Twenty a year of an upright web that hangs an electronics pod and a camera in a stainless tube frame for seawater. Coordinates are y (bow negative) and z (up from the ground under the frame).

- It is welded to a 20 mm guard tube, centred on the line from (−283, 70) to (−338, 340), and to a 25 mm cross tube at (−73.5, 340).
- The pod, 160 mm in diameter, crosses it at (−212, 355) and is lowered in from above. Its saddle, 25 mm thick, bolts to one face by M6 at (−267, 272) and (−157, 272).
- The camera's saddle bolts to the other face by M6 at (−190, 233) and (−190, 250).
- An 8 mm stay is welded to a face at (−291.5, 187), or a 24 mm wide tab at (−254, 186).
- A float lies above z = 360.

Its share of pod and camera is 6 kg, three times that when the vehicle is set down hard.

The weights hang close beside this web's own plane, so a flat plate does. I cut it by laser from 4 mm 316, the same metal as the tubes it is welded to.

The front edge follows the back of the sloping guard from z = 170 to 320, which gives a long weld. The aft top corner is notched to a 12.5 mm radius and sits under the cross tube. A recess of 90 mm radius, open at the top, lets the pod drop in with 10 mm to spare all round. The lower edge slopes up aft, but stays below the stay, the tab and the camera's bolts.

The load is 6 × 9.81 × 3 = 177 N. Over the 245 mm or so between guard and cross tube it bends the web by at most 177 × 0.245 / 4 = 11 N m. On the 37 mm of plate left below a pod bolt's hole that is 12 MPa. The pod's saddle hangs its load 14.5 mm beside the middle of the web, which twists it by at most 177 × 0.0145 = 2.6 N m. On the same section that is 3 × 2600 / (37 × 4²) = 13 MPa of shear, and the two together come to √(12² + 3 × 13²) = 26 MPa, against a yield of about 200 MPa. The stay pushes square to the face, but only 5 mm behind the guard, which takes it. The tightest spot is the 6 mm between a pod bolt's hole and the recess. All four bolt holes are 6.6 mm and are cut with the outline.

The part in build123d (millimetres):

```python
"""Cheek. Its x is the brief's y and its y the brief's z; the thickness runs from z = 0 to 4."""

import math
from build123d import *

SIDES = (-1, 1)  # fore, aft
CLEAR = {2: 2.4, 3: 3.4, 4: 4.5, 5: 5.5, 6: 6.6, 10: 11}
TUBE = 25
END_Y = 338
TOP_Z = 340
DECK_Z = 70
CHIN_Y = -283
GUARD = 20
GUARD_LEAN = math.atan2(END_Y + CHIN_Y, TOP_Z - DECK_Z)
THIN = 4
PLATE = 6
CLAMP_BASE = 10
MOTOR_R = 45
STAND = MOTOR_R + CLAMP_BASE
HEAVE_TUBE_Y = -(STAND + PLATE + TUBE / 2)
POD = Vector(0, -212, 355)
POD_R = 85
POD_BOLT_Y = 55
POD_BOLT_DROP = 83
EYE = Vector(0, -255, 190)
CAMERA_SADDLE_Y, CAMERA_BOLT_RISE = -190, (43, 60)


def path(points, closed=False):
    """Straight lines through (u, v); a third number rounds that corner."""
    corners, stops, edges = [Vector(*p[:2]) for p in points], [], []
    for k, (p, c) in enumerate(zip(points, corners)):
        if len(p) < 3:
            stops.append((c, None, c))
            continue
        a, b = ((corners[i % len(corners)] - c).normalized() for i in (k - 1, k + 1))
        half = math.radians(a.get_angle(b)) / 2
        stops.append((c + a * p[2] / math.tan(half), c + (a + b).normalized() * p[2] * (1 / math.sin(half) - 1), c + b * p[2] / math.tan(half)))
    for k, (start, middle, end) in enumerate(stops):
        if middle is not None:
            edges.append(Edge.make_three_point_arc(start, middle, end))
        onward = stops[(k + 1) % len(stops)][0]
        if (closed or k + 1 < len(stops)) and (onward - end).length > 1e-6:
            edges.append(Edge.make_line(end, onward))
    return Wire(edges)


def outline(points, plane=Plane.XY):
    face = Face(path(points, closed=True))
    return plane * (face if face.normal_at().Z > 0 else -face)


class Bore(BasePartObject):
    """A flat-bottomed hole down from the work plane."""

    def __init__(self, d, depth):
        super().__init__(Solid.make_cylinder(d / 2, depth, Plane.XY.offset(-depth)), mode=Mode.SUBTRACT)


def plate(points, t, *holes):
    """A flat piece; each entry of holes is a diameter and its places."""
    with BuildPart() as piece:
        extrude(outline(points), t)
        for d, places in holes:
            with Locations(*[(u, v, t) for u, v in places]):
                Bore(d, t)
    return piece.part


NOTCHED_Z = TOP_Z - 5  # where a plate that is notched round a top tube ends


def behind_guard(z):
    return (CHIN_Y - (z - DECK_Z) * math.tan(GUARD_LEAN) + GUARD / 2 / math.cos(GUARD_LEAN), z)


POD_BOLTS = [(POD.Y + s * POD_BOLT_Y, POD.Z - POD_BOLT_DROP) for s in SIDES]
CAMERA_BOLTS = [(CAMERA_SADDLE_Y, EYE.Z + rise) for rise in CAMERA_BOLT_RISE]

edge = [behind_guard(320), behind_guard(170), (-260, 170, 10), (-165, 215, 10), (HEAVE_TUBE_Y + 8, 290, 10), (HEAVE_TUBE_Y + 8, NOTCHED_Z), (POD.Y, NOTCHED_Z), (POD.Y, 320)]

result = plate(edge, THIN, (2 * POD_R + 10, [(POD.Y, POD.Z)]), (TUBE, [(HEAVE_TUBE_Y, TOP_Z)]), (CLEAR[6], POD_BOLTS + CAMERA_BOLTS))
```
